We need a bracket that carries the end of a Bowden conduit behind the wearer's calf. Measure from the ankle axis on the leg's middle plane: x to the rear, y across, z up, in mm.

It hangs between two uprights, 26 wide, whose inner faces are at y ±66. Their M5 screws are at x 0, z 148 and 184, and reach 6 past those faces. The conduit's ferrule stands at x 156 with its shoulder at z 155. Below that is an 8 diameter shank, 22 long, which an M4 screw from behind must lock at z 149.

A stop plate 4 thick lies against one side at y 9.5, with an M4 screw at (145, 145) and 3 mm dowels at (145, 138.5) and (145, 151.5).

The conduit pushes down with 876 N at each step, for a million steps. Leave the calf 105 behind the axis on the middle line, and stay within x 185. Forty a year.

Each arm is a cantilever with 438 N at its end, so depth matters most near the uprights. The roots are 57 mm high and the arms fall to 26 mm at the waist, where 438 N x 86 mm / 620 mm³ gives 61 MPa.

Where the arms turn inward behind the calf they also twist. There the wall is 8 mm, against 5.5 at the waist and 4 just behind the roots, where the arm is still deep. That variation rules out bent sheet, so I mill the bracket in one piece from 7075-T6.

The roots are 6 mm thick so that they can be tapped, and the M5 screws end flush. The arms meet in a 19 mm wide block with 5 mm of wall behind the ferrule for the lock screw. The calf has about 122 mm on the middle line. The dowel seats are reamed together with the stop plate, and the two stay a pair.

The model, in FreeCAD:

```python
"""Wishbone. Carries the conduit behind the calf, from both struts, at under 125 MPa."""

import math
import FreeCAD as App
import Part
from FreeCAD import Vector

LEAD_IN = 0.3
SIDE = 67.5  # from the middle of the leg to a reference plane within each upright
STRUT_W = 26
STRUT_SEAT = 1.5  # the upright's inner face lies so far inside that plane
STRUT_IN = SIDE - STRUT_SEAT
ARM_BOLTS = [(0, 148), (0, 184)]
ARM_BOTTOM, ARM_ROOT_TOP, ARM_KNEE_TOP, ARM_TIP_TOP = 135, 192, 161, 155
ARM_WAIST, WAIST_R, ARM_NECK, ARM_ANGLE = (60, 74), 35, 136, 68
ARCH_T, ARCH_RADII, CROTCH_R, BLOCK_BLEND = 8, (44, 40), 30, 13  # thick enough for the twist in the arch
ARM_T, ARM_WEB, WEB_END = 5.5, 4, 50  # each arm is thin where it is deep, and swells to its waist
ROOT_T, ROOT_HALF, ROOT_BLEND = 6, 8, 20  # the roots are thick enough to be tapped
BLOCK_FRONT, BLOCK_REAR, BLOCK_W = 129, 165, 19
STEM_X = 145
STEM_SCREW_Z, STEM_DOWEL, STEM_DOWEL_SPAN = 145, (3, 10), 13  # the dowels take the stop's blow; reamed through stop plate and wishbone together
STEM_DOWELS = [(STEM_X, STEM_SCREW_Z + k * STEM_DOWEL_SPAN / 2) for k in (-1, 1)]
CONDUIT_X, LOCK_SCREW_Z = 156, 149
SHANK_D = 8


def outline(corners):
    """A closed outline through corners, each given with its radius."""
    points = [Vector(x, y, 0) for (x, y), _ in corners]
    arcs, ends = [], []
    for i, (_, radius) in enumerate(corners):
        corner = points[i]
        if not radius:
            arcs.append(None)
            ends.append((corner, corner))
            continue
        back = (points[i - 1] - corner).normalize()
        ahead = (points[(i + 1) % len(points)] - corner).normalize()
        half_angle = back.getAngle(ahead) / 2
        reach = radius / math.tan(half_angle)
        start, end = corner + back * reach, corner + ahead * reach
        middle = corner + (back + ahead).normalize() * (radius / math.sin(half_angle) - radius)
        arcs.append(Part.Arc(start, middle, end).toShape())
        ends.append((start, end))
    edges = []
    for i, arc in enumerate(arcs):
        if arc:
            edges.append(arc)
        edges.append(Part.LineSegment(ends[i][1], ends[(i + 1) % len(ends)][0]).toShape())
    return Part.Face(Part.Wire(edges))


def wishbone_plan():
    slope, sine, inside = math.tan(math.radians(ARM_ANGLE)), math.sin(math.radians(ARM_ANGLE)), STRUT_IN - ARM_T
    knee = BLOCK_FRONT - (STRUT_IN - BLOCK_W / 2) / slope
    inner_knee = knee + ARM_T / slope - ARCH_T / sine
    half = [((BLOCK_REAR, BLOCK_W / 2), 5), ((BLOCK_FRONT, BLOCK_W / 2), BLOCK_BLEND), ((knee, STRUT_IN), ARCH_RADII[0]), ((-ROOT_HALF, STRUT_IN), 0),
            ((-ROOT_HALF, STRUT_IN - ROOT_T), 0), ((ROOT_HALF, STRUT_IN - ROOT_T), 5), ((ROOT_BLEND, STRUT_IN - ARM_WEB), 15), ((WEB_END, inside), 60),
            ((inner_knee, inside), ARCH_RADII[1])]
    return outline(half + [((inner_knee + inside / slope, 0), CROTCH_R)] + [((x, -y), radius) for (x, y), radius in reversed(half)])


def wishbone_side():
    return outline([((-STRUT_W / 2, ARM_BOTTOM), 0), ((BLOCK_REAR, ARM_BOTTOM), 0), ((BLOCK_REAR, ARM_TIP_TOP), 0), ((ARM_NECK, ARM_TIP_TOP), 0),
                    ((ARM_WAIST[1], ARM_KNEE_TOP), 0), ((ARM_WAIST[0], ARM_KNEE_TOP), WAIST_R), ((STRUT_W / 2, ARM_ROOT_TOP), 8), ((-STRUT_W / 2, ARM_ROOT_TOP), 0)])


def cross_hole(x, z, diameter):
    """A hole from side to side, through both arms or the block."""
    return Part.makeCylinder(diameter / 2, 2 * SIDE, Vector(x, -SIDE, z), Vector(0, 1, 0))


wishbone = wishbone_plan().extrude(Vector(0, 0, ARM_ROOT_TOP))
side = wishbone_side()
side.rotate(Vector(0, 0, 0), Vector(1, 0, 0), 90)
side.translate(Vector(0, SIDE, 0))
wishbone = wishbone.common(side.extrude(Vector(0, -2 * SIDE, 0)))

holes = [cross_hole(x, z, 5) for x, z in ARM_BOLTS]
holes.append(cross_hole(STEM_X, STEM_SCREW_Z, 4))
holes += [cross_hole(x, z, STEM_DOWEL[0]) for x, z in STEM_DOWELS]
wishbone = wishbone.cut(holes)

conduit_hole = Part.makeCylinder(SHANK_D / 2, ARM_TIP_TOP, Vector(CONDUIT_X, 0, 0))
lead_in = Part.makeCone(SHANK_D / 2, SHANK_D / 2 + LEAD_IN, LEAD_IN, Vector(CONDUIT_X, 0, ARM_TIP_TOP - LEAD_IN))
wishbone = wishbone.cut(conduit_hole).cut(lead_in)
lock_hole = Part.makeCylinder(4 / 2, BLOCK_REAR - CONDUIT_X, Vector(BLOCK_REAR, 0, LOCK_SCREW_Z), Vector(-1, 0, 0))
wishbone = wishbone.cut(lock_hole)

result = wishbone.removeSplitter()
Part.show(result)
```
